An arm that carries two soil-pressing wheels swings through 26 degrees on this pivot pin. The arm is 9.5 mm steel plate with a 16 mm hole. Next to it sits a fixed bronze bush with a 16 mm bore, 38 mm long with its flange. The pin belongs to the arm, must turn freely in the bush and must not pull out of it; the bush's far end can be reached with a key. The wheels push up with up to 140 N, centred 159 mm from the face where arm and bush meet, on the bush's side. A spring pulls the arm up with up to 310 N, 24 mm to the other side of that face. It works slowly, in mud. Make 80 a year.

Bright bar of 15.875 mm runs in the 16 mm bush as it comes, with 0.125 mm of play. That is fine for a slow 26 degree swing and saves turning the pin. S235 lets it be welded into the arm's hole.

Where the pin leaves the arm, the wheels bend it with 140 N x 159 mm = 22.3 N m, and the spring takes back 310 N x 24 mm = 7.4. The section modulus is 393 mm³, so the stress is 38 MPa, well under the steel's 235.

The length is 48.1 mm: 9.5 in the arm, 38 in the bush and 0.6 over. A washer can then be screwed hard against the pin's end while the arm keeps 0.6 mm of end play. The M8 thread for that screw is 13 mm deep. It sits at the free end, where there is almost no bending.

The part in build123d (millimetres):

```python
"""Press stub. z = 0 is its free end; arm and bush meet at z = 38.6."""

from math import radians, tan
from build123d import *

HEAVY = 9.53
PITCH = {3: 0.5, 4: 0.7, 5: 0.8, 6: 1, 8: 1.25, 10: 1.5, 12: 1.75, 16: 2}
SPACER_D = 15.875
PRESS_BOSS_W = 36
PRESS_FLANGE = 2
PRESS_STUB = HEAVY + PRESS_FLANGE + PRESS_BOSS_W + 0.6
RIGHT = (1, 0, 0)
AHEAD = (0, 1, 0)
UP = (0, 0, 1)
ON_BASE = (Align.CENTER, Align.CENTER, Align.MIN)
CUT = Mode.SUBTRACT


def facing(origin, way, across=None):
    """A place whose z points along way."""
    across = across or (AHEAD if abs(Vector(way).X) > 0.99 else Vector(RIGHT) - Vector(way) * Vector(way).X)
    return Plane(origin, x_dir=across, z_dir=way).location


def outline(*corners):
    """A polygon; a corner (x, y, r) is rounded."""
    with BuildSketch() as shape:
        area = sum(a[0] * b[1] - a[1] * b[0] for a, b in zip(corners, corners[1:] + corners[:1]))
        Polygon(*[c[:2] for c in (corners if area > 0 else corners[::-1])], align=None)
        for x, y, r in (c for c in corners if len(c) == 3):
            fillet(shape.vertices().sort_by_distance((x, y, 0))[0], r)
    return shape.sketch


def rod(d, start, way, length, mode=Mode.ADD):
    with Locations(facing(start, way)):
        Cylinder(d / 2, length, align=ON_BASE, mode=mode)


def bore(d, starts, way, depth):
    with Locations(*[facing(p, way) for p in starts]):
        Cylinder(d / 2, depth, align=ON_BASE, mode=CUT)


def blind_hole(d, start, way, depth):
    """A drilled hole with the point of a 118 degree drill."""
    section = outline((0, 0), (d / 2, 0), (d / 2, depth), (0, depth + d / 2 / tan(radians(59))))
    place = facing(start, way)
    revolve(place * (Plane.XZ * section), Axis(start, way), mode=CUT)


def blind_thread(d, start, way, depth):
    blind_hole(d - PITCH[d], start, way, depth + 3 * PITCH[d])
    bore(d, [start], way, depth)


with BuildPart() as part:
    rod(SPACER_D, (0, 0, 0), UP, PRESS_STUB)
    blind_thread(8, (0, 0, 0), UP, 13)

result = part.part
```
